Two identical flat covers close the sides of a robot's forearm. Each holds a seal in a rebate in its inner face.
- Datum: the wrist's bending axis, x back along the forearm.
- The rebate's outer wall follows radius 36.5 about (0, 0), hollow radius 17 about (48, ±45), then radius 13 about (92, ±29.5), (123, ±32) and (207, ±32), joined by tangents.
- The rebate is 1.5 mm deep and 3 mm wide, growing to 6 mm across its rear end. Its inner side is open.
- The cover closes metal to metal on the forearm.
- Under each cover, the seats of two bolts that hold the forearm to its spacer break the forearm's face as far back as x = 216. The seal must pass behind them.
- The covers go on sideways, with the rebate upright, so the seal must not fall out.
- Coolant and oil outside, IP67.
- Two per arm, 1,600 a year.

The cover's metal rim fixes the gap, so the seal only has to be thicker than the rebate is deep. Soft NBR sheet of 2 mm, pressed to 1.5 mm, gives a quarter of squeeze and stands oil.

I keep the band at 2.8 mm all the way round, with 0.2 mm of play against the outer wall. At the rear it stays by that wall, and the extra width of the rebate is left free. Elsewhere the surplus rubber can bulge inward.

A ring this narrow and about 250 mm long is limp and would drop out of an upright cover. The sheet therefore has an adhesive back, and the ring is stuck into the rebate on the bench. A steel-rule die cuts it whole, without a joint. Its outline is symmetrical about the forearm's centreline.

CAD program (FreeCAD, mm):

```python
"""Forearm gasket."""

import math
import FreeCAD as App
import Part
from FreeCAD import Vector

RIM = 10
GASKET = 1
REBATE_W = 3
REBATE_PLAY = 0.2
HUB_R, TAPER_X = 44.5, 123
FORE_BAY_X = (86, 214)
FORE_HOLLOW = (48, -45, -20)


def mirrored(half):
    return [*half, *((u, -v, *r) for u, v, *r in half[::-1])]


def polar(radius, angle):
    return Vector(radius * math.cos(math.radians(angle)), radius * math.sin(math.radians(angle)), 0)


def tangents(circles):
    """For each circle of an outline: its centre, its radius, the outward direction where the outline meets it, and how far it turns on it."""
    leave = []
    for (x0, y0, r0), (x1, y1, r1) in zip(circles, [*circles[1:], circles[0]]):
        leave.append(math.degrees(math.atan2(y1 - y0, x1 - x0) - math.acos((r0 - r1) / math.hypot(x1 - x0, y1 - y0))))
    return [(Vector(x, y, 0), r, meet, (out - meet) % 360 if r > 0 else -((meet - out) % 360))
            for (x, y, r), meet, out in zip(circles, [leave[-1], *leave], leave)]


def outline(circles, inset=0):
    """The face that a band round these circles encloses."""
    arcs = [[centre + polar(r - inset, meet + turn * k / 2) for k in range(3)] for centre, r, meet, turn in tangents(circles)]
    edges = []
    for a, b in zip(arcs, [*arcs[1:], arcs[0]]):
        edges += [Part.Arc(*a).toShape(), Part.makeLine(a[2], b[0])]
    return Part.Face(Part.Wire(edges))


def fore_pocket(hollow):
    """The whole belt pocket in a side of the forearm."""
    half = [(FORE_BAY_X[0] + 6, -29.5, 10), (TAPER_X, -32, 10), (FORE_BAY_X[1] - 10, -32, 10)]
    return [(0, 0, HUB_R - RIM - 1), *mirrored([hollow, *half])]


def fore_rebate():
    """Round a cover's belt room; at the rear it is twice as wide, to pass the seats of the spacer's bolts."""
    return [(x + REBATE_W * (x > TAPER_X), z, r + REBATE_W) for x, z, r in fore_pocket(FORE_HOLLOW)]


def narrow_gasket(rebate):
    thickness = Vector(0, 0, 2 * GASKET)
    return outline(rebate, REBATE_PLAY).extrude(thickness).cut(outline(rebate, REBATE_W).extrude(thickness))


result = narrow_gasket(fore_rebate())
Part.show(result)
```
